A small camera head on a mine rover tilts between the arms of this part, which itself turns on a 72 mm round plate. With the pan axis and the plate's top as datum, four M3 screws go down on a 23 mm circle and a 12 mm cable bush sits in the middle; on one side the tilt servo's horn faces outward 26 mm from the pan axis, with four M3 threads on a 14 mm circle round the 6 mm head of its centre screw, and on the other a pin turns in a bush of 6 mm outside diameter. The head fills the space from 25 mm on the pin's side to 24 mm on the horn's, sweeps 41 mm below its tilt axis, jolts with 20 N and is tilted with up to 2 N m; ten a year, exposed to spray. It tilts 30° down and 60° up. On the pin's side the heads of three cover screws, 5.5 mm across, stand out another 2.4 mm; the lowest sits 36 mm in front of the tilt axis and 19 mm below it.

Two arms and a base from one strip of sheet need no joints and no tool, so it is laser cut and bent from 3 mm 5052, then painted.

The horn's face sets the inside width: 2 × 26 = 52 mm. That leaves 1 mm beside the head on the pin's side and 2 mm on the other. The cover screws' heads reach 1.4 mm past the inner face of the pin's arm, but even at 30° down the lowest stays 2 mm in front of the arm's edge. I put the tilt axis 52 mm above the plate. Less the head's 41 mm and the 3 mm base, 8 mm remains for screw heads and the cable bush.

If one arm took the whole 20 N sideways, it would bend with about 1 N m at the base, 19 MPa in a section 34 by 3 mm. The arms narrow towards a 14 mm radius round the tilt axis, which leaves over 5 mm of metal outside the horn screws.

The horn's arm has a 6.5 mm hole on the tilt axis, round the 6 mm head of the horn's centre screw. Without it the arm would cover the screw, and couldn't lie flat on the horn if the head stood proud. The hole leaves 2 mm of metal to the horn screws' holes. It also lets the centre screw go in last, through the arm, so that a proud head needn't squeeze past the arm on the way down.

The pin's arm has a reamed 6 mm hole for the bush. The base has a 12.4 mm hole for the cable bush.

The part in FreeCAD (millimetres):

```python
"""Yoke."""

import math
import FreeCAD as App
import Part
from FreeCAD import Vector

CLEAR = {3: 3.4, 4: 4.5, 5: 5.5, 8: 9, 12: 12.2, 16: 16.2}  # clearance holes by thread
SPINDLE_PCD = 23
YOKE_W, YOKE_DEPTH, YOKE_R, YOKE_T, TILT_H = 52, 34, 14, 3, 52
HORN_PCD, HORN_SCREW_D = 14, 6  # the horn's four screws; the head of its centre screw


def rounded_block(width, depth, height, z, radius):
    """A block centred on the Z axis, with its two bottom edges along Y rounded."""
    block = Part.makeBox(width, depth, height, Vector(-width / 2, -depth / 2, z))
    edges = [e for e in block.Edges
             if abs(e.CenterOfMass.z - z) < 1e-6 and abs(abs(e.CenterOfMass.x) - width / 2) < 1e-6]
    return block.makeFillet(radius, edges)


def bolt_circle(pcd, count, start=45):
    return [(pcd / 2 * math.cos(a), pcd / 2 * math.sin(a)) for a in (math.radians(start + 360 * k / count) for k in range(count))]


top = TILT_H + YOKE_R + 1
outer = rounded_block(YOKE_W + 2 * YOKE_T, 2 * YOKE_DEPTH, top, 0, 2 * YOKE_T)
inner = rounded_block(YOKE_W, 3 * YOKE_DEPTH, top, YOKE_T, YOKE_T)
yoke = outer.cut(inner)

sides = Part.makePolygon([Vector(-YOKE_W, y, z) for y, z in (
    (-YOKE_R, TILT_H), (-YOKE_DEPTH / 2, 14), (-YOKE_DEPTH / 2, 0),
    (YOKE_DEPTH / 2, 0), (YOKE_DEPTH / 2, 14), (YOKE_R, TILT_H))])
crown = Part.Arc(Vector(-YOKE_W, YOKE_R, TILT_H),
                 Vector(-YOKE_W, 0, TILT_H + YOKE_R),
                 Vector(-YOKE_W, -YOKE_R, TILT_H)).toShape()
profile = Part.Face(Part.Wire(sides.Edges + [crown]))
yoke = yoke.common(profile.extrude(Vector(2 * YOKE_W, 0, 0)))

X, Z = Vector(1, 0, 0), Vector(0, 0, 1)
holes = [Part.makeCylinder(CLEAR[12] / 2 + 0.1, 3 * YOKE_T, Vector(0, 0, -YOKE_T), Z)]
for x, y in bolt_circle(SPINDLE_PCD, 4):
    holes.append(Part.makeCylinder(CLEAR[3] / 2, 3 * YOKE_T, Vector(x, y, -YOKE_T), Z))
for y, z in bolt_circle(HORN_PCD, 4):
    holes.append(Part.makeCylinder(CLEAR[3] / 2, 3 * YOKE_T, Vector(YOKE_W / 2 - YOKE_T, y, TILT_H + z), X))
# round the head of the horn's centre screw
holes.append(Part.makeCylinder(HORN_SCREW_D / 2 + 0.25, 3 * YOKE_T, Vector(YOKE_W / 2 - YOKE_T, 0, TILT_H), X))
# reamed for the bush
holes.append(Part.makeCylinder(3, 3 * YOKE_T, Vector(-YOKE_W / 2 - 2 * YOKE_T, 0, TILT_H), X))

result = yoke.cut(holes).removeSplitter()
Part.show(result)
```
